- Drives a rubber track with steel cords; peak torque 150 Nm, 60 rpm, either way.
- Track: pitch 72 mm. The cords lie 8.2 mm outside its inner face, and the band is 16 mm thick. Openings in its middle are 20 mm across and 40 mm along the track.
- Two rows of guide horns stand 20 mm inward from the inner face, with 28 mm between the rows.
- Hub: a 50 mm spigot, 18.5 mm long, in front of a flange 92 mm across and 12 mm thick. The flange has four M10 threads on a 72 mm circle. The track's middle plane lies 7.5 mm in front of the flange.
- Stones and grit get between wheel and track.
- Two per machine, 48 a year.

The tooth count comes first. Six teeth would put the track's inner face at a radius of 60.5 mm and the horns' tips at 40.5, inside the hub's flange at 46. Seven put the cords at 7 × 72 / 2π = 80.2 mm and the face at 72, so the horns clear the flange by 6 mm.

The wheel is a flat plate, so it is cut by laser from 15 mm C45. That leaves 2.5 mm either side in the openings. The teeth narrow from 27 mm at the rim to 13 at the tip and reach a radius of 91, just through the band. Against 40 mm openings that leaves room for dirt and for pitch error as the track stretches.

At peak torque a tooth takes 1,870 N. Bending at its root is under 10 MPa, so wear decides, and the plate is hardened. The 50.3 mm bore centres on the spigot, and four 11 mm holes take the bolts.

The part in CadQuery (millimetres):

```python
"""Sprocket."""

import math
import cadquery as cq

CLEARANCE = {3: 3.4, 4: 4.5, 5: 5.5, 6: 6.6, 8: 9, 10: 11, 12: 13.5}
WHEEL_R = 72
SPROCKET_TEETH = 7
SPROCKET_T = 15
TOOTH_H = 19
TOOTH_ROOT = 30
TOOTH_TIP = 13
HUB_D = 50
HUB_PCD = 72


def make_sprocket():
    tooth = (
        cq.Workplane("XY")
        .polyline([
            (WHEEL_R - 4, -TOOTH_ROOT / 2),
            (WHEEL_R + TOOTH_H, -TOOTH_TIP / 2),
            (WHEEL_R + TOOTH_H, TOOTH_TIP / 2),
            (WHEEL_R - 4, TOOTH_ROOT / 2),
        ])
        .close()
        .extrude(SPROCKET_T)
        .edges("|Z and >X")
        .fillet(4)
    )

    wheel = cq.Workplane("XY").circle(WHEEL_R).extrude(SPROCKET_T)
    for k in range(SPROCKET_TEETH):
        wheel = wheel.union(tooth.rotate((0, 0, 0), (0, 0, 1), k * 360 / SPROCKET_TEETH))

    # Tooth roots, where the flanks meet the wheel
    wheel = (
        wheel.edges("|Z")
        .filter(lambda e: abs(math.hypot(e.Center().x, e.Center().y) - WHEEL_R) < 0.01)
        .fillet(5)
        .rotate((0, 0, 0), (0, 0, 1), 270)
    )

    # Hub bore and bolt holes
    bores = (
        cq.Workplane("XY")
        .circle(HUB_D / 2 + 0.15)
        .polarArray(HUB_PCD / 2, 45, 360, 4)
        .circle(CLEARANCE[10] / 2)
        .extrude(SPROCKET_T)
    )
    return wheel.cut(bores)


result = make_sprocket()
```
